In an air shower, a filter panel 610 mm wide and 120 deep is drawn against a seat on the front of a sheet-metal box. Four brackets on the box's sides take the clamping screws. Design the bracket. All depths are from the seat's plane.

- The box is 613 mm wide outside and runs 65 mm back from the seat, in 1 mm stainless sheet.
- Each M6 screw runs 17.5 mm outside the box's side. A spacer sleeve, 10 mm across, bears on the bracket 34 mm in front of the seat.
- The thread must be captive, as nobody can reach behind.
- The filter should be guided sideways as it goes in.
- On the upper two, a stay 50 mm wide is welded to the outer side, from 7.5 to 57.5 mm behind the seat.
- Allow a pull of 100 N toward the front at each screw.
- Clean air; 2400 a year.

The bracket must reach forward of the seat and turn outward to meet the sleeve. An angle in 3 mm stainless 304 does that with one bend, laser-cut and folded.

The long leg measures 96 mm. It stands 34 mm in front of the seat and laps the box's side by 62 of its 65 mm, enough for a long weld and for the stay. Its inner face continues the box's side, so opposite brackets stand 613 mm apart and guide the 610 mm filter with 1.5 mm of play a side.

The short leg reaches out 30 mm and has an 8.7 mm hole at 17.5, for a self-clinching M6 nut pressed in from behind. The screw then pulls the nut into the sheet.

At 36 mm wide, the root sees 100 N x 16 mm / (36 x 3² / 6) = 30 MPa. The bracket therefore hardly yields, and the sleeve alone sets the gasket's squeeze.

CAD program (CadQuery, mm):

```python
"""Filter lug: x = 0 is the box's side; z = 0 is the face under the sleeve, 34 in front of the seat, and z runs to the rear."""

import cadquery as cq

DOUBLER_T = 3
HEPA = 610
BOX_W = HEPA + 3
CLAMP_PITCH = (648, 576)
FILTER_LUG_L, FILTER_LUG_W, FILTER_LUG_H = 96, 36, 30
CLINCH_HOLE = {3: 4.2, 4: 5.4, 5: 6.4, 6: 8.7}

part = (
    cq.Workplane("XZ")
    .polyline([
        (0, FILTER_LUG_L),
        (0, 0),
        (FILTER_LUG_H, 0),
        (FILTER_LUG_H, DOUBLER_T),
        (DOUBLER_T, DOUBLER_T),
        (DOUBLER_T, FILTER_LUG_L),
    ])
    .close()
    .extrude(FILTER_LUG_W / 2, both=True)
    .edges(cq.selectors.NearestToPointSelector((DOUBLER_T, 0, DOUBLER_T)))
    .fillet(DOUBLER_T)
    .edges(cq.selectors.NearestToPointSelector((0, 0, 0)))
    .fillet(2 * DOUBLER_T)
)

clinch_hole = (
    cq.Workplane("XY")
    .moveTo((CLAMP_PITCH[0] - BOX_W) / 2, 0)
    .circle(CLINCH_HOLE[6] / 2)
    .extrude(DOUBLER_T)
)

result = part.cut(clinch_hole)
```
